- Last bending link of a robot arm, between the prongs of a fork; it houses the motor that turns the tool. Datum: wrist centre; x toward the tool, y along the bending axis.
- Fork: gap 81 mm wide, end wall at x = −104; swing ±122.5°.
- Drive side: reducer output face at y = −30, pilot Ø60, sixteen M3 on Ø54, driven from inside.
- Other side: bearing 65 outside × 7, with a seal 65 × 4 outside it. Cables enter here through a Ø36 sleeve on the axis.
- Front: adapter with Ø56 spigot at x = 73, eight M3 on Ø64.
- Motor: 40 mm square, x = 69 to −32; its plugs and lead bends reach x = −67 and must be reachable.
- Rear: a cap on a 1 mm gasket shuts the motor's room; 64 × 80 mm, 72 mm high at its end at x = −79, four M3 on 49 × 65 mm. Under it the earth wire's lug, on an M4 screw.
- Zero mark: with the tool square to the forearm, a 4 mm gauge key lies in a notch in the barrel's rim and in one on the prong at the bearing's side.
- Peak torque 52 N m bending. Coolant splash. 300 a year.

The body turns between two prongs, so its middle is a barrel: Ø116 and 78 mm wide, which leaves 1.5 mm to each prong. The motor is longer than the barrel allows once its plugs are in. A squared hump, 70 × 86 mm, therefore runs back to x = −69, open at its end for the plugs. Its corners sweep √(69² + 43²) = 81 mm, and those of the cap on its end √(79² + 36²) = 87 mm, clear of the fork's end wall at 104 mm.

In front the barrel flares down to a Ø76 nose, whose 10 mm wall holds the adapter's threads.

It is an A356 sand casting round one core, with 6 mm round the barrel and 8 mm in the hump. The drive side keeps a 6 mm web for the reducer's screws. The far side is open to Ø61, which leaves the bearing a 2 mm shoulder, and lets a tool reach through to finish the reducer's pilot in the same clamping. So both seats share one axis.

The part in CadQuery (millimetres):

```python
"""Wrist."""

import math
import cadquery as cq

BARREL_R, BARREL_HALF, BARREL_EDGE, NOSE_R, NOSE_FRONT = 58, 39, 2.5, 38, 73
NOSE_ROWS = [(x, NOSE_R, -high, high, 0, n, n) for x, high, n in ((26, 50, 6), (38, 44.5, 4.2), (50, 40.5, 2.8), (62, 38.5, 2.2), (NOSE_FRONT, NOSE_R, 2))]
HUMP_HALF, HUMP_HEIGHT, HUMP_REAR, HUMP_CORNER = 35, 43, -69, 4
CAP_INSET = 3
J5_WEB = 30
WRIST_INSIDE = 24
ZERO_KEY = 4  # the gauge key that lies in both zero notches of a joint
TIGHT = 0.02

WAVE_17 = {"small": 60, "small_circle": 54}
WAVE_14 = {"circle": 64}
PITCH = {3: 0.5, 4: 0.7}
CLEAR = {3: 3.4}
DRAFT = 1.2
SLOPE = math.tan(math.radians(DRAFT))
NEAR = (0, -1, 0)
FAR = (0, 1, 0)
AHEAD = (1, 0, 0)
BACK = (-1, 0, 0)


def facing(at, way):
    """The workplane through a point whose normal is way."""
    x_dir = FAR if abs(way[0]) > 0.9 else AHEAD
    return cq.Workplane(cq.Plane(cq.Vector(*at), cq.Vector(*x_dir), cq.Vector(*way)))


def turned(places, points):
    """A round piece at each place, from its (radius, height) section."""
    piece = cq.Workplane("XZ").polyline(points).close().revolve(360, (0, 0), (0, 1)).val()
    return places.eachpoint(lambda loc: piece.moved(loc), True)


def section(x, half, low, high, mid, n_low, n_high):
    """A link's outline across x. n: 2 is an ellipse, 7 nearly square. Flat backs fall away from the parting at y = 0."""
    fine = []
    for k in range(401):
        turn = math.pi / 2 - k * math.pi / 400
        reach, n = (high - mid, n_high) if turn > 0 else (low - mid, n_low)
        y = half * max(math.cos(turn), 0) ** (2 / n) if 0 < k < 400 else 0
        lean = math.copysign(SLOPE * min(n - 2, 1) * y, reach)
        fine.append(cq.Vector(x, y, mid + (reach - lean) * abs(math.sin(turn)) ** (2 / n)))
    run = [0]
    for a, b in zip(fine, fine[1:]):
        run.append(run[-1] + (b - a).Length)
    points = [fine[0]]
    for k in range(1, 18):
        s = run[-1] * k / 18
        i = max(j for j, r in enumerate(run) if r <= s)
        points.append(fine[i] + (fine[i + 1] - fine[i]) * ((s - run[i]) / (run[i + 1] - run[i])))
    points.append(fine[-1])
    ends = [(1, -SLOPE * min(n_high - 2, 1)), (-1, -SLOPE * min(n_low - 2, 1))]
    return cq.Wire.assembleEdges([
        cq.Edge.makeSpline(
            [cq.Vector(x, hand * p.y, p.z) for p in points],
            tangents=[cq.Vector(0, hand * y, z) * (run[-1] / 18) for y, z in ends],
            parameters=[float(k) for k in range(19)],
            scale=False,
        )
        for hand in (1, -1)
    ])


def even(rows, count):
    """Rows at even steps, on curves that pass through the given ones and never overshoot them."""
    steps = [math.hypot(b[0] - a[0], max(abs(v - u) for u, v in zip(a[1:4], b[1:4]))) for a, b in zip(rows, rows[1:])]
    rates = [[(v - u) / h for u, v in zip(a, b)] for a, b, h in zip(rows, rows[1:], steps)]
    slopes = [rates[0], *([2 * p * q / (p + q) if p * q > 0 else 0 for p, q in zip(a, b)] for a, b in zip(rates, rates[1:])), rates[-1]]
    out = []
    for i in range(count):
        s, k = i * sum(steps) / (count - 1), 0
        while k < len(steps) - 1 and s > steps[k]:
            s, k = s - steps[k], k + 1
        t, h = s / steps[k], steps[k]
        out.append([(1 + 2 * t) * (1 - t) ** 2 * a + t * (1 - t) ** 2 * h * p + t * t * (3 - 2 * t) * b + t * t * (t - 1) * h * q
                    for a, b, p, q in zip(rows[k], rows[k + 1], slopes[k], slopes[k + 1])])
    return out


def flowing(rows, count=20):
    """A smooth solid along x through rows."""
    return cq.Solid.makeLoft([section(*row) for row in even(rows, count)])


def holes(places, d, depth):
    """Plain drilled holes."""
    return turned(places, [(0, 0), (d / 2, 0), (d / 2, -depth), (0, -depth)])


def taps(places, d, depth):
    """Blind tapped holes, with the tap drill's run-out and point below the thread."""
    drill = round(d - PITCH[d], 1)
    drill_depth = depth + 2.5 * PITCH[d]
    return turned(places, [
        (0, 0), (d / 2, 0), (d / 2, -depth), (drill / 2, -depth), (drill / 2, -drill_depth),
        (0, -drill_depth - drill / 2 * math.tan(math.radians(20))),
    ])


def bore(at, way, d, depth, lead=0):
    """A milled round seat: its mouth's centre, the way out of it, diameter, depth and lead-in."""
    mouth = [(0, 0), (d / 2 + lead, 0), (d / 2, -lead)] if lead else [(0, 0), (d / 2, 0)]
    return turned(facing(at, way), [*mouth, (d / 2, -depth), (0, -depth)])


def hump(x, length, inset=0):
    """The squared hump or, with an inset, the room in it."""
    high, wide = HUMP_HEIGHT - inset, HUMP_HALF - inset
    edge = high - wide * SLOPE
    return (
        cq.Workplane("YZ", origin=(x, 0, 0))
        .polyline([(0, high), (-wide, edge), (-wide, -edge), (0, -high), (wide, -edge), (wide, edge)])
        .close()
        .extrude(length)
        .edges("|X and (<Y or >Y)")
        .fillet(HUMP_CORNER)
    )


def wrist_body():
    edge = BARREL_R - BARREL_HALF * SLOPE
    return (
        cq.Workplane("XY")
        .polyline([(0, -BARREL_HALF), (-edge, -BARREL_HALF), (-BARREL_R, 0), (-edge, BARREL_HALF), (0, BARREL_HALF)])
        .close()
        .revolve(360, (0, 0), (0, 1))
        .faces("<Y or >Y")
        .edges()
        .fillet(BARREL_EDGE)
        .union(flowing(NOSE_ROWS, 10))
        .union(hump(HUMP_REAR, -HUMP_REAR - 20))
    )


WRIST_BEARING_FLOOR, NOSE_BORE_END = 27, 38
WRIST_NEAR = [
    bore((0, -BARREL_HALF, 0), NEAR, WAVE_17["small"], BARREL_HALF - J5_WEB, 0.5),
    bore((0, -J5_WEB, 0), NEAR, 42, J5_WEB - WRIST_INSIDE + 2),  # the pilot is finished through the hole, in line with the bearing
]
WRIST_FAR = [
    bore((0, BARREL_HALF, 0), FAR, 65 - TIGHT, BARREL_HALF - WRIST_BEARING_FLOOR, 0.5),
    bore((0, WRIST_BEARING_FLOOR, 0), FAR, 61, WRIST_BEARING_FLOOR + WRIST_INSIDE),
]
NOSE_BORE = bore((NOSE_FRONT, 0, 0), AHEAD, 56, NOSE_FRONT - NOSE_BORE_END, 0.5)
J5_OUTPUT_HOLES = holes(facing((0, -J5_WEB, 0), NEAR).polarArray(WAVE_17["small_circle"] / 2, 0, 360, 16), CLEAR[3], J5_WEB - WRIST_INSIDE)
J6_FLANGE_TAPS = taps(facing((NOSE_FRONT, 0, 0), AHEAD).polarArray(WAVE_14["circle"] / 2, 22.5, 360, 8), 3, 9)
CAP_HALF, CAP_HEIGHT = HUMP_HALF - CAP_INSET, HUMP_HEIGHT - CAP_INSET
CAP_SPOTS = [(j * (CAP_HALF - 7.5), i * (CAP_HEIGHT - 7.5)) for i in (-1, 1) for j in (-1, 1)]
CAP_TAPS = taps(facing((HUMP_REAR, 0, 0), BACK).pushPoints(CAP_SPOTS), 3, 8)
EARTH_Z = 13 - HUMP_HEIGHT
WRIST_EARTH = taps(facing((HUMP_REAR, 0, EARTH_Z), BACK), 4, 7)

# The zero notch: the centre of its round end and its mouth, both on its floor
ZERO_END, ZERO_MOUTH = -BARREL_R + 0.7, -BARREL_R - 5
WRIST_ZERO = (
    facing(((ZERO_END + ZERO_MOUTH) / 2, HUMP_HALF + 1, 0), FAR)
    .slot2D(ZERO_END - ZERO_MOUTH + ZERO_KEY, ZERO_KEY)
    .extrude(BARREL_HALF - HUMP_HALF - 1)
)


def hump_room(x, length, inset):
    cap_posts = cq.Workplane("YZ", origin=(x, 0, 0)).pushPoints(CAP_SPOTS).circle(5).extrude(length)
    earth_post = cq.Workplane("YZ", origin=(x, 0, EARTH_Z)).circle(6.5).extrude(length)
    return hump(x, length, inset).cut(cap_posts).cut(earth_post)


def wrist_room():
    """The J6 motor's bay."""
    return (
        facing((0, 1.5 - WRIST_INSIDE, 0), FAR)
        .circle(BARREL_R - 6)
        .extrude(2 * WRIST_INSIDE - 1.5)
        .edges("%CIRCLE")
        .fillet(3)
        .union(hump_room(HUMP_REAR - 30, 64, 8))
    )


wrist = wrist_body().cut(wrist_room())
for seat in (*WRIST_NEAR, *WRIST_FAR, NOSE_BORE):
    wrist = wrist.cut(seat)

result = (
    wrist
    .cut(J5_OUTPUT_HOLES)
    .cut(J6_FLANGE_TAPS)
    .cut(CAP_TAPS)
    .cut(WRIST_EARTH)
    .cut(WRIST_ZERO)
)
```
